A vacuum chamber rests on two cross tubes, the bearers. Design the rail that carries their ends: one at the front and one at the back, 24 a year.

Lengths run from the left posts. The posts' facing sides are 1,230 mm apart and back the rail's whole end. The bearers, 50 mm square, butt against the rail's inner side at 146 and 948 mm. Their tops are level with the chamber's underside, and the rail may not rise above them. At the front, the chamber's flange hangs 30 mm below that level, 50 mm ahead of the bearers' ends; the rail runs behind it.

Each bearer puts about 3.4 kN on the front rail with the door shut, and rolling can double that. A seized pump adds 12 kN at each bearer, up or down. The rail may then bend for good, but not break. Dry room air.

Box tube of 50 x 50 x 5 mm fills the space between flange and bearers and finishes level with the bearers' tops. It is S235, sawn to 1,230 mm, welded between the posts and powder coated with the frame.

The seized pump is the worst case, with 3.4 + 12 = 15.4 kN at each bearer. On free ends the moment at the right bearer would be 15.4 x 0.89 x 0.282 = 3.9 kN·m. Welded ends share it with the span. Shared evenly, that is 1.93 kN·m, or 1,930,000/11,300 = 171 MPa against a yield of 235. The welded ends start with more than their share and may yield a little, which the brief allows. With the machine standing on its castors I estimate 79 MPa at the front rail's ends. Rolling can double that to 158 MPa, which is under yield but still to be tested.

The posts close both ends, so a 4 mm hole in the lower wall, 60 mm from the left end, vents the tube during welding and coating.

The part in CadQuery (millimetres):

```python
"""Bed rail. z runs along it from the left post, and y points up."""

import cadquery as cq

FRAME_X = (-775, 1305)
TUBE = 50
TUBE_WALL = 5
POST_X = (FRAME_X[0] + TUBE / 2, 0, FRAME_X[1] - TUBE / 2)
CHAMBER_BAY = (POST_X[1] + TUBE / 2, POST_X[2] - TUBE / 2)
VENT, VENT_AT = 4, 60  # in each tube that is welded shut


def size(span):
    return span[1] - span[0]


def pad(w, h, r, z0, z1):
    """Extrudes a rectangle with rounded corners."""
    return (
        cq.Workplane("XY", origin=(0, 0, z0))
        .rect(w, h)
        .extrude(z1 - z0)
        .edges("|Z")
        .fillet(r)
    )


def box_tube(w, h, wall, length):
    """Along z from 0."""
    outside = pad(w, h, 1.5 * wall, 0, length)
    inside = pad(w - 2 * wall, h - 2 * wall, 0.5 * wall, 0, length)
    return outside.cut(inside)


blank = box_tube(TUBE, TUBE, TUBE_WALL, size(CHAMBER_BAY))
vent = cq.Workplane("XZ", origin=(0, 0, VENT_AT)).circle(VENT / 2).extrude(TUBE)

result = blank.cut(vent)
```
